- Swings a toy robot's arm as it walks, yet lets a child turn the arm by hand without harm to the linkage.
- Datum: the friction face on the end of the arm's acetal axle, a flat ring from 9.2 to 11.9 mm diameter. A spigot, 6 mm across, stands out of it.
- A coil spring round the spigot, 9 mm outside with 1 mm wire, gives 20 N at a length of 7.5 mm. Its far seat lies 10.5 mm from the datum.
- A push rod drives this part: eye of 4.4 mm bore, 7.2 mm outside, 2.5 mm thick, centred 9.5 mm off the axis and 4.4 mm from the datum, on the spring's side.
- It should slip at about 40 mN·m, any number of times.
- Two per robot: 120,000 a year.

The part is lever and clutch plate in one. I mould it in ABS, which rubs on the axle's acetal without seizing, as two like plastics might.

**Plate.** It is 3 mm thick, which leaves the spring exactly its 7.5 mm. A disc 12.6 mm across covers the friction ring, and a 6.2 mm hole turns on the spigot.

**Slip.** With friction of 0.2, 20 N × 0.2 × (5.3 + 4) mm gives 37 mN·m. The first radius is the friction ring's, the second the spring's. At the rod this is about 4 N, which the linkage stands easily.

**Arm.** It is 6.4 mm wide and ends in a 4.2 mm pin, 2.8 mm long. The rod's eye has 0.3 mm of end play on it, and a 1.76 mm pilot takes the screw that keeps it on. Between eye and spring 1.4 mm stays free.

The friction face is flat and lies on the mould's parting plane.

CAD program (FreeCAD, mm):

```python
"""Shoulder crank. A coil spring presses it on the axle's end, where it slips when the arm is forced."""

import math
import FreeCAD as App
import Part
from FreeCAD import Vector

SHOULDER_X = 58.5
PLAY = 0.15
PILOT = 1.76
CLUTCH_R, CLUTCH_T, SPIGOT_D = 6, 3, 6  # friction face's radius, plate's thickness and spigot's diameter
LINK_X = 26
ROD_T = 2.5
CRANK_R = 9.5
PIVOT_D = 4.2


def post(start, end, y, d):
    """A cylinder along x, from start to end, at that y."""
    return Part.makeCylinder(d / 2, abs(end - start), Vector(start, y, 0), Vector(end - start, 0, 0))


def about(middle, half):
    return middle - half, middle + half


CRANK_X = about(LINK_X - SHOULDER_X, CLUTCH_T / 2)  # its two faces, from the shoulder's centre

inner, outer = CRANK_X

# Outline: the clutch's disc runs into an arm with a round end
disc_r = CLUTCH_R + 0.3
arm_r = 6.4 / 2
root_y = math.sqrt(disc_r**2 - arm_r**2)  # where the arm's sides leave the disc

root_top = Vector(inner, root_y, arm_r)
root_bottom = Vector(inner, root_y, -arm_r)
end_top = Vector(inner, CRANK_R, arm_r)
end_bottom = Vector(inner, CRANK_R, -arm_r)
outline = Part.Wire([
    Part.Arc(root_top, Vector(inner, -disc_r, 0), root_bottom).toShape(),
    Part.LineSegment(root_bottom, end_bottom).toShape(),
    Part.Arc(end_bottom, Vector(inner, CRANK_R + arm_r, 0), end_top).toShape(),
    Part.LineSegment(end_top, root_top).toShape(),
])

crank = Part.Face(outline).extrude(Vector(CLUTCH_T, 0, 0))
crank = crank.cut(post(inner - 1, outer + 1, 0, SPIGOT_D + 0.2))
crank = crank.fuse(post(inner, inner - ROD_T - 2 * PLAY, CRANK_R, PIVOT_D)).removeSplitter()
crank = crank.cut(post(inner - 5, outer + 5, CRANK_R, PILOT))

result = crank
Part.show(result)
```
